Please design the propeller for the two rotors of our drone that turn anticlockwise, seen from above. We need 600 a year.

It must lift 8 N at 4,600 rpm for no more than 0.16 N m, and 18 N at the motor's peak of 0.35 N m. Indoor air, 5 to 35 °C.

The motor offers a flat seat 25 mm across, which is our datum. A spigot of 7.98 mm stands 4 mm up from it, with a 6 mm shaft head 1.2 mm high on top. Two M3 threads lie 15 mm apart across the centre. The clockwise motors have theirs 17 mm apart, and a propeller must not fit the wrong motor. Dealers change propellers with a hex key, and the screws are drawn up to 1,500 N.

Stay within 180 mm of the axis, where the aircraft's body begins. Guard arms stay at least 19 mm below the seat.

A large disc lifts for least power, so the propeller takes 345 mm of the 360 mm allowed. It is moulded in glass-filled nylon, PA6-GF30.

The blade angle falls from 25° near the hub to 6° at the tip, about 4.5 inches of pitch. The chord peaks at 33 mm, a third of the way out, and camber is 4%. Thickness runs from 3.5 mm near the root to 1.3 mm. At 18 N, each blade's 9 N acting about 120 mm out gives roughly 60 MPa of bending at the hub's edge, which a spin test must prove. The section thins to 0.9 mm before its tail, so that the mould fills, and the edges end in 0.5 mm lands where the mould parts.

The hub is 12.5 mm high and cored from below, with a 2 mm rim. Its bore is reamed to 8 mm for the spigot. Holes of 4.45 mm, 15 mm apart, grip metal sleeves that take the screws' 1,500 N; nylon alone would creep.

The model, in CadQuery:

```python
"""Anticlockwise propeller."""

import math
import cadquery as cq

LIMITER_D = 4.5
LIMITER_HOLE = 4.45
PROP_HUB_D, PROP_HUB_H = 25, 12.5
PROP_BORE, PROP_CORE_D, PROP_SCREW_SEAT = 8, 7.6, 11.5  # reamed H7 and as moulded
PROP_SCREW_PITCH = {1: 15, -1: 17}  # by sense of rotation, so that a propeller can't be screwed to the wrong motor
BLADE_EDGE = 0.5  # the land on the round nose and on the tail, where the mould parts
BLADE_WALL, BLADE_BEVEL = 0.9, 0.5  # toward its tail the section thins to the least wall that fills, and a bevel takes it down to the land
BLADE_CAMBER = 0.04  # of the chord
BLADE_FORM = [(0, 0), (0.37, 0.7), (0.68, 1), (0.87, 0.85), (0.96, 0.45), (1, 0)]
BLADE = [(9, 12, 20, 3.8), (22, 19, 25, 3.5), (38, 28, 22, 3.1), (58, 33, 17, 2.8), (85, 31, 12, 2.4), (115, 26, 9, 2.0), (145, 19, 7, 1.7), (164, 13, 6, 1.5), (172.5, 6, 6, 1.3)]


def turned(*profile):
    """A solid about z through points (diameter, z)."""
    return cq.Workplane("XZ").polyline([(d / 2, z) for d, z in profile]).close().revolve(360, (0, 0, 0), (0, 1, 0))


def drafted(length, width, z0, z1, draft):
    """A block that is length by width at z0 and narrows toward z1."""
    less = 2 * abs(z1 - z0) * math.tan(math.radians(draft))
    return (
        cq.Workplane("XY", origin=(0, 0, z0))
        .rect(length, width)
        .workplane(offset=z1 - z0)
        .rect(length - less, width - less)
        .loft(ruled=True)
    )


def post(d, z0, z1, draft=1.0):
    """A round boss or core that is d across at z0 and narrows toward z1."""
    return turned((0, z0), (d, z0), (d - 2 * abs(z1 - z0) * math.tan(math.radians(draft)), z1), (0, z1))


def chord_line(r, chord, angle, hand):
    """Trailing and leading edge of a blade's section."""
    half = cq.Vector(0, hand * chord / 2, chord / 2 * math.tan(math.radians(angle)))
    middle = cq.Vector(r, 0, PROP_HUB_H / 2 - 0.5)
    return middle - half, middle + half


def blade_curve(r, chord, angle, hand, side=0, thickness=0.0):
    """The edges of a section's back (1), cambered middle (0) or face (-1), from tail to nose."""
    tail, nose = chord_line(r, chord, angle, hand)

    def at(s, t):
        return tail + (nose - tail) * s + cq.Vector(0, 0, side * t / 2 + 4 * s * (1 - s) * BLADE_CAMBER * chord)

    knee = BLADE_BEVEL / chord
    points = [at(knee + (1 - knee) * s, BLADE_WALL + (thickness - BLADE_WALL) * rise) for s, rise in BLADE_FORM[:-1]]
    points.append(at(1, BLADE_EDGE))
    return [
        cq.Edge.makeLine(at(0, BLADE_EDGE), points[0]),
        cq.Edge.makeSpline(points, parameters=[math.asin(0.995 * s) for s, _ in BLADE_FORM]),
    ]


def propeller_moulding(hand):
    sections = []
    for r, chord, angle, thickness in BLADE:
        back, face = (blade_curve(r, chord, angle, hand, side, thickness) for side in (1, -1))
        nose = cq.Edge.makeLine(back[1].endPoint(), face[1].endPoint())
        tail = cq.Edge.makeLine(face[0].startPoint(), back[0].startPoint())
        sections.append(cq.Wire.assembleEdges([*back, nose, *face[::-1], tail]))
    blade = cq.Workplane(obj=cq.Solid.makeLoft(sections))

    hub = turned((0, 0), (PROP_HUB_D - 0.2, 0), (PROP_HUB_D, PROP_HUB_H / 2 - 0.5), (PROP_HUB_D - 0.2, PROP_HUB_H), (0, PROP_HUB_H))
    hub = hub.faces(">Z").edges().fillet(1.2)

    # the hub is cored from below
    core = (
        post(PROP_HUB_D - 4, 0, PROP_HUB_H - 2.5)
        .cut(post(PROP_BORE + 4, PROP_HUB_H, 0))
        .cut(drafted(PROP_HUB_D, LIMITER_D + 3, PROP_HUB_H, 0, draft=1))
    )
    bore = turned((0, 0), (PROP_BORE + 0.8, 0), (PROP_CORE_D, 0.6), (PROP_CORE_D - 0.3, PROP_HUB_H - 2.5), (0, PROP_HUB_H - 2.5))

    return (
        hub.union(blade)
        .union(blade.rotate((0, 0, 0), (0, 0, 1), 180))
        .cut(core)
        .cut(bore)
        .copyWorkplane(cq.Workplane("XY", origin=(0, 0, PROP_HUB_H)))
        .rarray(PROP_SCREW_PITCH[hand], 1, 2, 1)
        .cboreHole(LIMITER_HOLE, 6.2, PROP_HUB_H - PROP_SCREW_SEAT)
    )


hand = 1

result = (
    propeller_moulding(hand)
    .copyWorkplane(cq.Workplane("XY", origin=(0, 0, PROP_HUB_H)))
    .pushPoints([(0, 0)])
    .hole(PROP_BORE)
)
```
